Thin cables from door and position switches cross the tank bay of a press cabinet from back to front, and need a support to which they can be tied about every 135 mm. It spans the 687 mm between two upright steel posts with faces 70 mm wide, 21 mm to one side of their middle and 622 mm above their feet. The cables, each under 5 mm thick, weigh next to nothing, but a fitter may pull on one with 100 N at midspan; oil mist and some chlorine dust get in, and 60 supports are needed a year.

A plain round bar is enough here: a cable tie can go round it at any point, and it has no edge to cut a cable's sheath. I saw it to 687 mm from 8 mm S235, weld its ends to the two posts and paint it with the frame.

The fitter's pull sets the diameter. With both ends fixed, 100 N x 687 mm / 8 = 8590 N mm, and an 8 mm bar has a section modulus of 50 mm³. That makes 171 MPa, below the 235 MPa at which the steel yields. A 6 mm bar would see about 405 MPa and stay bent.

The part in build123d (millimetres):

```python
"""Cross cable rod. Drawn standing on one end, with z along the bar; in the cabinet it lies level from post to post."""

from build123d import *

UP = (0, 0, 1)
ORIGIN = (0, 0, 0)
DEPTH = 830
SKIN = 1.5
POST = 70
CORNER = SKIN + POST
CROSS_RAIL = DEPTH - 2 * CORNER
TIE_ROD_D = 8


def facing(point, way, x_dir=None):
    """A place whose z axis points along way."""
    return Location(Plane(point, x_dir=x_dir, z_dir=way))


def boss(d, starts, way, length, mode=Mode.ADD):
    with Locations(*[facing(start, way) for start in starts]):
        Cylinder(d / 2, length, align=(Align.CENTER, Align.CENTER, Align.MIN), mode=mode)


d = TIE_ROD_D
length = CROSS_RAIL

with BuildPart() as part:
    boss(d, [ORIGIN], UP, length)

result = part.part
```
